The wings of our flapping toy are two thin films, one above the other, each reaching across both sides. Their middle needs a fixed point near the trailing edge, and this part provides it.

Take the axis of the tail boom as datum. The boom is a 1.4 mm square tube. The films lie 12.8 and 12.9 mm above it, each with a 1.6 mm eye and a 0.05 mm patch stuck beneath. They are put on by hand, then taped to the spars some 85 mm further forward. They must not come off in flight, and there should be no loose part.

Below the boom stands the foam body, 2 mm thick, its top edge 1.4 mm under the axis. It has a notch 5.1 mm long and 1.2 mm deep here, and its rear needs side support. Film pull stays under 0.2 N. Mass counts. 200,000 a year.

One PA6 moulding can hold boom, body and films, so that is the aim.

A square sleeve, 2.8 mm outside and 5 mm long, fits the boom with 0.1 mm for glue and cannot roll. Under it a 1.2 mm deep key drops into the body's notch and fixes the position lengthwise. Two cheeks 2.1 mm apart grip the foam down to 6.9 mm below the axis.

A slim post with a crossed web rises to a table 5 mm wide, just under the lower film's patch. The pull is only 0.2 N x 11.4 mm = 2.3 N mm at the sleeve, so the webs can be 0.7 and 0.9 mm thick.

From the table stands a 1.2 mm hook, loose in the 1.6 mm eyes. It bends aft and reaches 2.4 mm past its own stem. To come off, a film would have to rise round the bend and then slide aft over the tip, and the tapes ahead hold it from doing so. The hook clears the upper film by 0.2 mm.

CAD program (CadQuery, mm):

```python
"""Wing anchor. Origin on the boom's axis, Y up, Z aft along the boom. Both films hang on its hook, over the table; its cheeks hold the rear of the body."""

import math

import cadquery as cq

BLEND = 0.25
LEAD_IN = 0.3  # depth of the lead-in at the sleeve's mouth; it is half as wide. That of the cheeks is twice the size
GLUE_PLAY = 0.1
BOOM_W = 1.4
BOOM_DROP = 11.3
BOOM_SOCKET_W = 2.8
CHEEK_T = 0.7
CHEEK_H = 5.5
FILM_T, TAPE_T = 0.023, 0.05
LOWER_ROOT = 1.5  # height of the lower film's middle over the axis on which the wings flap, itself BOOM_DROP above the boom; so near that axis, the film stays slack through the whole stroke
UPPER_ROOT = LOWER_ROOT + TAPE_T + FILM_T
HOOK_D = 1.2
HOOK_L = 3
HOOK_GAP = 0.2
TABLE_W, TABLE_L = 5, 1.4
ANCHOR_L, ANCHOR_KEY, POST_W, POST_T = 5, 1.2, 2.2, 0.9  # the key sits in a notch of the body
FOAM_T = 2
BACK_LINE = -BOOM_DROP - BOOM_SOCKET_W / 2  # top edge of the body behind the head


def boom_seat(depth):
    """The square hole for the boom, from z = 0 down, with a lead-in."""
    w = BOOM_W + GLUE_PLAY
    return (
        cq.Workplane("XY")
        .rect(w + LEAD_IN, w + LEAD_IN)
        .workplane(offset=-LEAD_IN)
        .rect(w, w)
        .workplane(offset=LEAD_IN - depth)
        .rect(w, w)
        .loft(ruled=True)
    )


def cheeks(top, bottom):
    """Section of two cheeks that take the body from below, with room for glue and a lead-in."""
    inner = (FOAM_T + GLUE_PLAY) / 2
    points = [(inner, top), (inner, bottom + 2 * LEAD_IN), (inner + LEAD_IN, bottom), (inner + CHEEK_T, bottom), (inner + CHEEK_T, top)]
    return (
        cq.Workplane("XY")
        .polyline(points).close()
        .polyline([(-x, y) for x, y in points]).close()
    )


TABLE_TOP = LOWER_ROOT - FILM_T - TAPE_T

table, floor, wide = BOOM_DROP + TABLE_TOP, BACK_LINE + BOOM_DROP - ANCHOR_KEY, FOAM_T + GLUE_PLAY + 2 * CHEEK_T
knee = BOOM_DROP + UPPER_ROOT + HOOK_GAP + HOOK_D / 2

sleeve = (
    cq.Workplane("XY", origin=(0, floor, 0))
    .box(BOOM_SOCKET_W, BOOM_SOCKET_W / 2 - floor, ANCHOR_L, centered=(True, False, True))
    .edges("|Z and >Y")
    .fillet(2 * BLEND)
)
grip = cheeks(floor + CHEEK_T, BACK_LINE + BOOM_DROP - CHEEK_H).extrude(ANCHOR_L / 2, both=True)
web = (
    cq.Workplane("ZY")
    .polyline([(-ANCHOR_L / 2, 0), (ANCHOR_L / 2, 0), (TABLE_L / 2, table), (-TABLE_L / 2, table)])
    .close()
    .extrude(CHEEK_T / 2, both=True)
)
post = (
    cq.Workplane("XY")
    .polyline([(-wide / 2, floor), (wide / 2, floor), (wide / 2, BOOM_SOCKET_W), (POST_W / 2, table), (-POST_W / 2, table), (-wide / 2, BOOM_SOCKET_W)])
    .close()
    .extrude(POST_T / 2, both=True)
)
table_plate = cq.Workplane("XY", origin=(0, table - CHEEK_T / 2, 0)).box(TABLE_W, CHEEK_T, TABLE_L)

r = HOOK_D / 2
stem = cq.Workplane("XZ", origin=(0, table, 0)).circle(r).extrude(table - knee)
hook = (
    cq.Workplane("XZ", origin=(0, knee, 0))
    .moveTo(0, -r)
    .threePointArc((r * math.sqrt(0.5), -r * math.sqrt(0.5)), (r, 0))
    .lineTo(r, HOOK_L - r)
    .threePointArc((r * math.sqrt(0.5), HOOK_L - r + r * math.sqrt(0.5)), (0, HOOK_L))
    .close()
    .revolve(360, (0, 0), (0, 1))
)

result = (
    sleeve.union(grip)
    .union(web)
    .union(post)
    .union(table_plate)
    .union(stem)
    .union(hook)
    .cut(boom_seat(ANCHOR_L).translate((0, 0, ANCHOR_L / 2)))
)
```
